On a screen printing press, each swinging arm comes down into a guide that brings it back to the same sideways position. This part carries that guide's rollers and bearings. Heights are from the top of the beam it is welded across, which is 76.2 mm wide.

- The arm is 50.8 mm wide and comes to rest with its underside at 50 mm.
- Two 50 mm rollers on M6 screws, centred at 54 mm, steer the arm in with about 0.3 mm clearance on each side.
- Under the arm hangs a blade 6.35 mm thick, reaching down to 18 mm. Two ball bearings, 22 mm outside and on M8 bolts at 24 mm, grip it with 0.05 mm of play in all.
- Rollers and bearings must be adjustable sideways to suit welded parts.
- Sideways load: 100 N at a roller, 14 mm in front of this part's face.
- 1,000 a year, in a print room.

The guide's load pushes sideways, so one flat plate across the beam is enough. It is laser cut from 3.42 mm S235, welded to the beam and powder coated.

The plate is a U, 126 mm wide and 68 high. Its ears are 74 mm apart at the top, so the 50.8 mm arm drops between them freely. The roller screws sit in slots that allow 3 mm either way. An ear is about 33 mm wide at its root, where 100 N gives only 5 MPa in bending and about 13 in twist.

The bearings are centred 14.2 mm from the middle, half of 22 + 6.35 + 0.05, in slots with 1 mm either way. Rounded humps carry the metal round these slots. Between them a notch 11 mm wide lets the blade through with 2.3 mm on each side. The notch goes down to 12 mm, so the blade never touches bottom and carries no weight.

The model, in CadQuery:

```python
"""Gate, drawn lying flat: x runs across the beam from its middle, y up from the beam's top.

Names ending in _Y are measured along this x, those ending in _Z along this y.
"""

import math

import cadquery as cq

INCH = 25.4
SHEET = 3.42
PLAY = 0.05  # of the blade, or key, between the two bearings, in all
ARM_W = 2 * INCH
KEY_T = INCH / 4
GATE_W = 126
GATE_H = 68
EAR_W = 26
GATE_WAIST = 30
GATE_LOW = 26
NOTCH_Y = 5.5
NOTCH_Z = 12
HUMP_R = 10
ROLLER_D = 50
ROLLER_Z = 54
ROLLER_SLOT = 6
ROLLER_Y = (ARM_W + ROLLER_D) / 2 + 0.3
NEST_Z, NEST_D, NEST_HOLE, NEST_SLOT = 24, 22, 8.2, 2  # 608 bearings; their slots set them to the key
NEST_Y = (NEST_D + KEY_T + PLAY) / 2
BOLT_HOLE = 6.2

hump_y = NOTCH_Y + HUMP_R
hump_end = hump_y + math.sqrt(HUMP_R**2 - (GATE_LOW - NEST_Z) ** 2)

# one half, with the hump's arc running down into the notch
half = (
    cq.Workplane("XY")
    .moveTo(0, 0)
    .lineTo(GATE_W / 2, 0)
    .lineTo(GATE_W / 2, GATE_H)
    .lineTo(GATE_W / 2 - EAR_W, GATE_H)
    .lineTo(GATE_WAIST, GATE_LOW)
    .lineTo(hump_end, GATE_LOW)
    .threePointArc((hump_y, NEST_Z + HUMP_R), (NOTCH_Y, NEST_Z))
    .lineTo(NOTCH_Y, NOTCH_Z)
    .lineTo(0, NOTCH_Z)
    .close()
    .extrude(SHEET)
)
half = half.edges("|Z").edges(">Y").fillet(11)
half = half.edges("|Z").edges("<Y").edges(">X").fillet(4)
half = (
    half.edges("|Z")
    .filter(lambda e: e.Center().x > 1 and round(e.Center().y, 3) in (NOTCH_Z, GATE_LOW))
    .fillet(2)
)

# bearing nest and roller slots
half = (
    half.faces(">Z")
    .workplane(origin=(0, 0, 0))
    .pushPoints([(NEST_Y, NEST_Z)])
    .slot2D(NEST_SLOT + NEST_HOLE, NEST_HOLE)
    .cutThruAll()
    .faces(">Z")
    .workplane(origin=(0, 0, 0))
    .pushPoints([(ROLLER_Y, ROLLER_Z)])
    .slot2D(ROLLER_SLOT + BOLT_HOLE, BOLT_HOLE)
    .cutThruAll()
)

result = half.mirror("YZ", union=True)
```
